The left end of a robot's cleaning module is closed by a flat steel cover that stops well above the floor. A flap must shut the space below, against splashes and litter.

Coordinates in mm: y to the rear, z from the floor.
- The cover spans y = 59 to 203 and its lower edge is at z = 24. It is 1.5 thick, with its outer face at x = 180 (x points to the robot's left).
- A printed guard lies against the cover's inner face. It leaves a pocket 2 deep there, up to z = 38.3. The module's front and rear sheet walls bound the pocket at y = 60.5 and 201.5.
- The guard encloses the rollers' belts and reaches down to z = 5.8. The flap closes its open side below the cover; the mop's pulley turns 0.5 behind the pocket.
- The module floats: as its rollers sink and wear, its rear can come down by about 11.
- The flap must not lift the module or scratch the floor.
- Water, detergent, grit and hair.
- 400 a year.

Since the module can sink 11 mm, whatever hangs below the cover has to fold. I use 2 mm EPDM sheet, which fills the guard's pocket, bends easily and isn't harmed by water or detergent. It is a rectangle, die cut in one stroke.

It reaches from z = 1 to z = 38. With new rollers, the 1 mm gap keeps it off a level floor, so it neither drags nor wears there. Once worn rollers have let the module's rear down by 1 mm, the flap's rear end touches the floor, drags and wears. The upper 14 mm overlap the cover and are glued to it. That leaves 23 mm below the cover.

In length it runs from y = 63 to 201, a little inside the cover at both ends, so its edges don't stick out and it clears the module's walls by 2.5 mm in front and 0.5 mm at the rear. Corners are rounded to 1 mm.

The part in build123d (millimetres):

```python
"""Left flap."""

from build123d import *

PANEL_T = 1.5
MODULE_X = 180
MODULE_Y = (59, 203)
FLAP_T = 2
LEFT_FLAP_TOP = 38
X = Vector(1, 0, 0)
Y = Vector(0, 1, 0)


def outline(points, radii=0):
    """A polygon with a radius for all corners, or one for each."""
    radii = radii if isinstance(radii, (list, tuple)) else [radii] * len(points)
    with BuildSketch() as shape:
        Polygon(*points, align=None)
        for point, radius in zip(points, radii):
            if radius:
                fillet(shape.vertices().sort_by_distance((*point, 0))[0], radius)
    return shape.sketch


def window(u, v, radius=0):
    return outline([(u[0], v[0]), (u[1], v[0]), (u[1], v[1]), (u[0], v[1])], radius)


def prism(shape, axis, start, end, mode=Mode.ADD):
    """Extrudes a sketch along X (it lies in y, z), Y (x, z) or Z (x, y)."""
    plane = Plane.YZ if axis == X else Plane.XZ if axis == Y else Plane.XY
    extrude(Pos(axis * start) * (plane * shape), end - start, dir=axis, mode=mode)


with BuildPart() as piece:
    prism(window((MODULE_Y[0] + 4, MODULE_Y[1] - 2), (1, LEFT_FLAP_TOP), 1), X, MODULE_X - PANEL_T - FLAP_T, MODULE_X - PANEL_T)

result = piece.part
```
